The upper steering bearing of a youth bicycle has to be centred on the fork's shaft without play, yet the shaft must slide through by hand at assembly. The shaft is 28.56 mm across. The bearing's inner ring has a 30.2 mm bore that opens upward in a 45 degree seat to 33.8 mm at its top face. A flat cover, drawn down by the headset's top screw, presses from above; its underside must stay 0.5 mm clear of the bearing. Hard braking loads the joint sideways with about 2.1 kN. Spray gets in. One piece fills the gap between shaft, seat and cover, and 10,000 are needed a year.

What is asked for is a wedge that closes on the shaft as it is pushed down. The piece is a ring turned from 6061 tube, with a 45 degree cone outside that matches the bearing's seat and a 28.6 mm bore. It slides on by hand with 0.04 mm of play.

A 2 mm slit through one side lets it close. The slit is worth 2 / π = 0.6 mm of diameter, far more than the play, so the ring always grips before the slit shuts. A closed ring would stay loose on the shaft.

It is 2.5 mm high and ends 0.5 mm above the bearing, so the cover pushes on the ring alone. The sideways 2.1 kN presses on the shaft with 2,100 / (28.6 x 2.5) = 29 MPa, which suits 6061. Anodising protects it from the spray.

The model, in OpenSCAD:

```openscad
// Compression ring.

$fn = 96;

STEERER_D = 28.6;
RACE_Z = 9;
RACE_R = 17.4;

r = STEERER_D / 2;

module compression_ring_blank() {
    rotate_extrude()
        polygon([
            [r, RACE_Z - 2.5],
            [RACE_R - 2.5, RACE_Z - 2.5],
            [RACE_R - 0.6, RACE_Z - 0.6],
            [RACE_R - 0.6, RACE_Z],
            [r, RACE_Z],
        ]);
}

difference() {
    compression_ring_blank();
    translate([0, -1, 0])
        cube([20, 2, 20]);
}
```
